An air gun for blowing out tools hangs on the outside of a machine door. Please design the peg it hangs on.
- The peg stands on a polished sheet over the door. A single 5.5 mm hole runs through both, 2.5 mm thick together, and can be reached from behind.
- The gun hangs by an eye with a 16 mm bore, 8 mm thick. The middle of the eye must hang 32 mm from the sheet, so that the 20 mm thick gun stays off the door.
- Gun and hose weigh 0.3 kg.
- The operator takes the gun off and hangs it up with one hand, many times a shift. It must not slide off when the door swings.
- The machine stands in a clean room, so nothing may flake off where the eye rubs.
- We build 40 machines a year, with one peg each.

The peg is turned from 304 bar in one piece. Stainless steel needs no coating, so the eye has nothing to rub off.

The foot is 16 mm in diameter and 14 long. It covers the 5.5 mm hole and stands square on the sheet. An M5 thread 10 mm deep in its end takes one screw from behind, so no screw head shows outside.

A cone leads down to an 8 mm neck, which runs from 18 to 42 mm off the sheet. The eye fills 28 to 36 and hangs free on it. The 13 mm head passes through the 16 mm eye, but only once the eye is lifted 2.5 mm; that keeps the gun on when the door swings.

Strength does not set the neck: 3 N on a 14 mm lever gives 42 N mm, and over a section modulus of 50 mm³ that is below 1 MPa.

The model, in FreeCAD:

```python
"""Gun hook."""

import FreeCAD as App
import Part
from FreeCAD import Vector

PITCH = {3: 0.5, 4: 0.7, 5: 0.8, 6: 1, 8: 1.25, 10: 1.5, 12: 1.75, 16: 2, 24: 3}  # ISO 261 coarse
HOOK_D = 8


def turned(profile):
    """An outline of corners (diameter, z), revolved about an upright axis."""
    points = [Vector(d / 2, 0, z) for d, z in profile]
    face = Part.Face(Part.makePolygon(points + points[:1]))
    return face.revolve(Vector(0, 0, 0), Vector(0, 0, 1), 360)


def tap(m, depth, pitch=None):
    """Blind threads, drilled three pitches deeper."""
    pitch = pitch or PITCH[m]
    core = Part.makeCylinder((m - pitch) / 2, depth + 3 * pitch)
    thread = Part.makeCylinder(m / 2, depth)
    return core.fuse(thread).removeSplitter()


hook = turned([(0, 0), (16, 0), (16, 14), (HOOK_D, 18), (HOOK_D, 42), (13, 44), (13, 47), (11, 48), (0, 48)])
hook = hook.cut(tap(5, 10))

result = hook
Part.show(result)
```
